Design the body of a robot vacuum's brush roller, which carries three curved rows of bristle tufts and, between them, three soft TPE blades that are fused on. Measured from its middle along the axis, the tunnel round it ends at ±73.9 mm, and bristles and blades work at a radius of 18 mm. On the right, a hexagonal socket, 7.6 mm across flats and centred at 79.1 mm, drives it with up to 0.09 N m at 1,350 rpm. On the left, at -72 mm, a bonded plug carries the bearing; it goes in 7 mm deep and is 17.9 mm across. The owner tilts the roller out of the socket by about 9 degrees to cut off hair. Guard bars cross at ±25 mm, where no tuft may stand. Tufts are 3 mm thick and stapled in. Output: 60,000 a year.

ABS bonds to the plug and lets the TPE blades fuse to its surface. The core is a tube of 22 mm, which leaves 7 mm for bristles and blades to flex. A solid bar would sink and bend as it cooled, so one long side core hollows it from the left. The bore tapers from 18 to 15 mm, and the wall grows from 2 to 3.5 mm toward the driven end.

That end has a 25 mm flange, which hinders hair from creeping toward the drive. Its spigot is a hexagon of 7.3 mm on a 6.3 mm neck. The full width is only 2 mm long and falls away on both sides, so it drives on six flats yet lets the roller tilt out. A 3 mm hole cores it.

Each row has 19 tuft holes at a pitch of 6.25 mm, with the two at ±25 mm left out. The rows point in three directions round the tube, so the holes are drilled on the tufting machine and not moulded. In the tube alone they would break through into the bore: the wall there is only 2.1 to 3.4 mm thick, too little for staples to hold 3 mm tufts. So an ABS liner with a 4 mm wall, tapered like the bore, is pushed in to the bore's end and bonded before drilling; the program draws it as one with the tube. It is moulded slightly long and cut back after bonding, to start just behind the plug's seat: the gap to the plug is only 0.1 mm, less than mouldings of this length vary. It adds about 21 g. The holes stop 5 mm deep, which leaves them a floor of 0.9 to 2.3 mm. The staples stand across the axis, because the liner ends only 0.9 mm beyond the leftmost holes. From the holes' floor the tufts must be 14 mm tall, to be trimmed to the working radius of 18 mm; this is asked of their designer.

CAD program (CadQuery, mm):

```python
"""Roller core. About the roller's middle, its axis along y. Its hexagon bears on six flats, and is crowned so that the roller tilts out."""

import math
import cadquery as cq

SIDES = (-1, 1)
THIN = 1.6
DRAFT = 0.6
THIN_R = THIN / 2
ROLLER_R = 18
CORE_R = 11
ROLLER_HALF = 72
CHEVRON = 6
ROWS = 3
DRIVE_HEX = 7.6
DRIVE_Y = 79.1
TUFT_PITCH, TUFT_D, TUFT_DEPTH = 6.25, 3, 5  # the roller's tufts, and how deep their holes are drilled
LINER_T, LINER_START = 4, 7.1  # the liner's wall, and how far inside the bore's mouth it starts, clear of the plug
GUARD_BARS = 25


def hexagon(flats, y, side=1):
    """A hexagon across the axis at y, with corners on x, to be extruded toward the given side."""
    plane = cq.Plane(origin=(0, y, 0), xDir=(1, 0, 0), normal=(0, side, 0))
    return cq.Workplane(plane).polygon(6, flats / math.cos(math.radians(30)))


def turned(profile):
    """A body of revolution about y, from points (r, y)."""
    return cq.Workplane("XY").polyline(profile).close().revolve(360, (0, 0, 0), (0, 1, 0))


CORE_BORE, FLANGE_R, ROW_END = 18, 12.5, ROLLER_HALF - 2
TUFT_TURN = 75


def roller_bore():
    """With the chamfer that leads the plug in and clears its root, and the pin that cores the spigot.
    Past the plug it is narrowed by the liner, a second ABS moulding, bonded in to give the tufts' holes a floor."""
    slope = math.tan(math.radians(DRAFT))
    radius = lambda y: CORE_BORE / 2 - (y + ROLLER_HALF) * slope
    start, end = LINER_START - ROLLER_HALF, ROLLER_HALF - 1
    chamfer_end = THIN_R / (1 - slope) - ROLLER_HALF
    return turned([
        (0, -ROLLER_HALF),
        (CORE_BORE / 2 + THIN_R, -ROLLER_HALF),
        (radius(chamfer_end), chamfer_end),
        (radius(start), start),
        (radius(start) - LINER_T, start),
        (radius(end) - LINER_T, end),
        (1.5, end),
        (1.5 - (DRIVE_Y - end) * slope, DRIVE_Y),
        (0, DRIVE_Y),
    ])


def tuft_places():
    """Along the chevron, as seen from above a row; the guard's bars run where there are none."""
    radius, count = (ROW_END**2 + (2 * CHEVRON) ** 2) / (4 * CHEVRON), int((ROW_END - 2) / TUFT_PITCH)
    return [(CHEVRON - radius + math.sqrt(radius**2 - y**2), y) for y in (TUFT_PITCH * k for k in range(-count, count + 1)) if abs(y) != GUARD_BARS]


def tuft_row():
    """The holes of one row, drilled along z."""
    holes = []
    for x, y in tuft_places():
        floor = math.sqrt(CORE_R**2 - x**2) - TUFT_DEPTH
        holes.append(cq.Workplane("XY", origin=(x, y, floor)).circle(TUFT_D / 2).extrude(ROLLER_R - floor).val())
    return cq.Workplane(obj=cq.Compound.makeCompound(holes))


crown, neck = DRIVE_HEX - 0.3, DRIVE_HEX - 1.3
core = turned([
    (0, -ROLLER_HALF),
    (CORE_R, -ROLLER_HALF),
    (CORE_R, ROLLER_HALF - 1),
    (FLANGE_R, ROLLER_HALF - 0.8),
    (FLANGE_R, ROLLER_HALF + 0.3),
    (0, ROLLER_HALF + 1.1),
])
core = core.union(hexagon(neck, ROLLER_HALF).extrude(DRIVE_Y - ROLLER_HALF))
core = core.union(hexagon(crown, DRIVE_Y - 1).extrude(2))
for s, length in zip(SIDES, (2.7, 1.3)):
    taper = math.degrees(math.atan((crown - neck) / 2 / length))
    core = core.union(hexagon(crown, DRIVE_Y + s, s).extrude(length, taper=taper))
core = core.cut(roller_bore())

row = tuft_row()
for k in range(ROWS):
    core = core.cut(row.rotate((0, 0, 0), (0, 1, 0), TUFT_TURN + 360 * k / ROWS))

result = core
```
